Current of 100 A, and 6.3 kA in a fault, must pass from a turning brass toggle to a fixed terminal at the hinge of an outdoor fuse. The toggle touches with its heel, a round bar 12 mm thick and 47 mm long. When closed, the heel's centre is 63 mm above the contact's bolted underside and 54 mm inward of the trunnions' axis. The heel wipes on from above as the fuse closes, and must stay in touch as the toggle begins to fold. Four M6 screws, 3 and 29 mm inward of that axis and 23 mm apart across, clamp the contact between a bronze backing spring and the terminal. The spring, leaning 16° from upright, supplies most of the estimated 48 N on the heel. Steel cheeks stand 50 mm apart, and a flipper 14.4 mm wide must pass through the middle when the carrier is lifted out. Yearly quantity: 2,000.

I separate the two duties here: this leaf carries the current, and the backing spring does most of the pressing. The leaf is hard-rolled copper, 0.8 mm thick, laser cut and bent once. The closed fuse holds it 16° from upright. Made so, it would add no force of its own, so it is bent 5° further toward the heel. The model shows it free, 11° from upright; the heel pushes the fingers back as the fuse closes.

Six fingers, each 4 mm wide, find the heel separately, so a heel that is slightly out of line still touches them all. A 17 mm gap in the middle leaves the flipper 1.3 mm a side. The leaf is 44 mm wide, 3 mm clear of each cheek.

The slits start near the bend and leave about 56 mm of free finger below the heel, enough to follow it. The fingers run on 25 mm past the heel, so it lands on a flat face and wipes down.

Their section is 6 × 4 × 0.8 = 19 mm², or about 5 A/mm² at 100 A. That is high, but thicker copper would be stressed more by the same movement and take a set. The heavy toggle and the terminal draw off the heat.

The model, in CadQuery:

```python
"""Hinge contact, free, as it is made; the heel pushes its fingers back in the closed fuse.

The origin is on the trunnions' axis, 60 mm above the bolted underside; x runs inward and z up.
"""

from math import cos, radians, sin, tan
import cadquery as cq

RAIL_H = 36
POST_X, POST_H = 298, 432
PAD_X = 2
PAD_H = 9
PAD_PITCH = (26, 23)
HINGE_X, HINGE_Z, SLOPE = -312, 541, 7.7
BRACKET_T = 3
BACK_L = 75
BACK_LEAN = 16
FLOOR_X = (-10, 39)
LEAF_T, BACKING_T, LEAF_R, LEAF_W, LEAF_OVER = 0.8, 1, 4, 44, 25
LEAF_FREE = 5  # degrees by which the leaf is bent toward the heel, beyond where the closed fuse holds it
FINGERS, FINGER_SLIT, FINGER_ROOT, LEAF_GAP = 3, 0.8, 8, 17
HEEL_AT = (54, -4)
HEEL_D = 12
CLEAR = {6: 6.6, 8: 9, 10: 11}
TOP_Z = RAIL_H + POST_H
PAD_Z = TOP_Z + PAD_H - HINGE_Z
LEAF_Z = PAD_Z + BRACKET_T + BACKING_T
CORNERS = ((1, 1), (-1, 1), (-1, -1), (1, -1))
PAD_HOLES = [(i * PAD_PITCH[0] / 2 - PAD_X, j * PAD_PITCH[1] / 2) for i, j in CORNERS]
HINGE_HOLES = [(-x - POST_X - HINGE_X, y) for x, y in PAD_HOLES]


def turned(point, angle):
    """Side view of a point turned about the hinge axis."""
    x, z = point
    a = radians(angle)
    return x * cos(a) + z * sin(a), z * cos(a) - x * sin(a)


heel = turned(HEEL_AT, -SLOPE)
tip = turned((HEEL_D / 2 + LEAF_T, LEAF_OVER), BACK_LEAN)
x, z = heel[0] + tip[0], heel[1] + tip[1]
root = (x - (z - LEAF_Z) * tan(radians(BACK_LEAN)), LEAF_Z)
pitch = ((LEAF_W - LEAF_GAP) / 2 + FINGER_SLIT) / FINGERS

length = (z - LEAF_Z) / cos(radians(BACK_LEAN))  # from the root to the tip
lean = radians(BACK_LEAN - LEAF_FREE)
x, z = root[0] + length * sin(lean), LEAF_Z + length * cos(lean)  # the free leaf's tip
start = FLOOR_X[0] + 2
bend = LEAF_R * tan((radians(90) - lean) / 2)  # from the root to the ends of the bend
bend_x, bend_z = root[0] + bend * sin(lean), root[1] + bend * cos(lean)
dx, dz = -LEAF_T * cos(lean), LEAF_T * sin(lean)  # across the leaning part

leaf = (
    cq.Workplane("XZ")
    .moveTo(start, LEAF_Z)
    .lineTo(root[0] - bend, LEAF_Z)
    .tangentArcPoint((bend_x, bend_z), relative=False)
    .lineTo(x, z)
    .lineTo(x + dx, z + dz)
    .lineTo(bend_x + dx, bend_z + dz)
    .tangentArcPoint((root[0] - bend, LEAF_Z + LEAF_T), relative=False)
    .lineTo(start, LEAF_Z + LEAF_T)
    .close()
    .extrude(LEAF_W / 2, both=True)
)

back = cq.Plane(
    origin=(root[0], 0, root[1]),
    xDir=(sin(lean), 0, cos(lean)),
    normal=(-cos(lean), 0, sin(lean)),
)
slot_x = FINGER_ROOT + BACK_L
slits = [
    (slot_x, i * ((LEAF_GAP - FINGER_SLIT) / 2 + k * pitch))
    for i in (-1, 1)
    for k in range(1, FINGERS)
]
slots = (
    cq.Workplane(back)
    .pushPoints([(slot_x, 0)])
    .slot2D(2 * BACK_L, LEAF_GAP)
    .pushPoints(slits)
    .slot2D(2 * BACK_L, FINGER_SLIT)
    .extrude(2 * LEAF_T, both=True)
)
holes = (
    cq.Workplane("XY", origin=(0, 0, LEAF_Z - LEAF_T))
    .pushPoints(HINGE_HOLES)
    .circle(CLEAR[6] / 2)
    .extrude(3 * LEAF_T)
)

result = leaf.cut(slots).cut(holes)
```
